The last wheel in a toy robot's gearbox turns a steel hexagon shaft, 2.5 mm across flats, with up to 67 mN m, and also serves as that shaft's bearing. It has 36 teeth and is driven by an 8-tooth nylon pinion of module 0.5, profile shift +0.5, whose axis is 10.9 mm away; from the gearbox's middle plane the pinion's free teeth run from -4.1 to +1 mm, and above them a wheel comes within 2.65 mm of the shaft's axis. Bearing bores of 4.8 mm lie from 4.7 to 6.2 mm on either side of that plane, small lugs on the shaft stand at ±6 mm, and 100,000 wheels are needed a year.

The pinion's shift of +0.5 sets this wheel's at -0.5, which keeps the normal centre distance of 11 mm; the axes stand 0.1 mm closer, which the bearings' play takes up. The toothed rim is 2.8 mm wide and lies from -3.6 to -0.8 mm, within the pinion's free length. Stall puts 67 / 9 = 7.5 N on a tooth, about 7.5 / (2.8 × 0.5 × 0.35) = 15 MPa. Acetal bears that and runs well against nylon.

The hub has to pass the neighbouring wheel, so it is 4.6 mm thick, with 0.35 mm to spare. It is 12 mm long, fills the space between the shaft's lugs and runs in both bearing bores.

The hexagon bore is 2.47 mm across flats with three crush ribs, and flares at both mouths for pressing on. The wheel is dished on both sides to a 1.3 mm web under a 1.2 mm rim, so the wall is even and shrinks evenly. Moulding with all teeth in one half keeps the parting line off the flanks.

CAD program (CadQuery, mm):

```python
"""Output gear."""

import math
import cadquery as cq

DRAFT = 1
BORE_TIGHT, CRUSH = 0.03, 0.2  # interference of a gear's bore on its steel shaft, and of the ribs in it
LEAD_IN = 0.3
BOX_MODULE = 0.5
SHIFT = 0.5
OUTPUT_TEETH = 36
OUTPUT_FACE = (-3.6, -0.8)
WHEEL_RIM = 1.2
WHEEL_WEB = 1.3
OUTPUT_HUB_D = 4.6
OUTPUT_HUB_HALF = 6
BORE_LEAD = 0.2
SHAFT_AF = 2.5


def polar(radius, angle):
    return radius * math.cos(angle), radius * math.sin(angle)


def ribbed_bore(section, shaft, ribs, half):
    """A bore of this section with V ribs that a shaft of this size crushes; the first rib is on +y."""
    crushed = (
        cq.Workplane("XY", origin=(0, 0, -half))
        .polarArray((shaft - CRUSH) / 2 + LEAD_IN, 90, 360, ribs)
        .polygon(4, 2 * LEAD_IN)
        .extrude(2 * half)
    )
    return section.extrude(2 * half).cut(crushed)


def half_tooth(module, teeth, shift, radius):
    """Half the angle that a 20 degree involute tooth spans at this radius."""
    rack = math.radians(20)
    roll = math.acos(min(1, module * teeth / 2 * math.cos(rack) / radius))
    return (math.pi / 2 + 2 * shift * math.tan(rack)) / teeth + math.tan(rack) - rack - math.tan(roll) + roll


def gear_outline(module, teeth, shift=0, gap_first=False, depth=1.25):
    """Involute spur gear with a tooth, or a gap, on +x. Roots are round, depth modules down; each tooth is 0.12 module thin, for backlash."""
    pitch = module * teeth / 2
    root, tip = pitch + module * (shift - depth), pitch + module * (1 + shift)
    foot = max(pitch * math.cos(math.radians(20)), root + 0.45 * module)
    radii = (root + 0.25 * module, foot, (foot + tip) / 2, tip)
    halves = [half_tooth(module, teeth, shift, r) - 0.06 * module / pitch for r in radii]
    step = 2 * math.pi / teeth
    outline = cq.Workplane("XY").moveTo(*polar(radii[0], gap_first / 2 * step - halves[0]))
    for k in range(teeth):
        turn = (k + gap_first / 2) * step
        up, down = ([polar(r, turn + side * h) for r, h in zip(radii, halves)] for side in (-1, 1))
        outline = (
            outline.lineTo(*up[1])
            .threePointArc(up[2], up[3])
            .lineTo(*down[3])
            .threePointArc(down[2], down[1])
            .lineTo(*down[0])
            .threePointArc(polar(root, turn + step / 2), polar(radii[0], turn + step - halves[0]))
        )
    return outline.close()


def hexagon(across_flats):
    """A hexagon on the hub's lower end, with a corner on +x."""
    return cq.Workplane("XY", origin=(0, 0, -OUTPUT_HUB_HALF)).polygon(6, across_flats / math.cos(math.pi / 6))


def wheel(teeth, face):
    """A gearbox wheel between two heights, dished on both sides to its web."""
    dish_d, dish = BOX_MODULE * (teeth - 2.5 - 2 * SHIFT) - 2 * WHEEL_RIM, (face[1] - face[0] - WHEEL_WEB) / 2
    part = gear_outline(BOX_MODULE, teeth, -SHIFT, gap_first=True).extrude(face[1] - face[0]).translate((0, 0, face[0]))
    for plane, z in (("XY", face[0]), ("YX", face[1])):
        part = part.cut(cq.Workplane(plane, origin=(0, 0, z)).circle(dish_d / 2).extrude(dish, taper=DRAFT))
    return part


hub = (
    cq.Workplane("XY", origin=(0, 0, -OUTPUT_HUB_HALF))
    .circle(OUTPUT_HUB_D / 2)
    .extrude(2 * OUTPUT_HUB_HALF)
    .faces("<Z or >Z")
    .edges()
    .chamfer(BORE_LEAD)
)
mouth = hexagon(SHAFT_AF + 2 * BORE_LEAD).extrude(BORE_LEAD + CRUSH, taper=45)
gear = (
    wheel(OUTPUT_TEETH, OUTPUT_FACE)
    .union(hub)
    .cut(ribbed_bore(hexagon(SHAFT_AF - BORE_TIGHT), SHAFT_AF, 3, OUTPUT_HUB_HALF))
    .cut(mouth)
    .cut(mouth.mirror("XY"))
)

result = gear
```
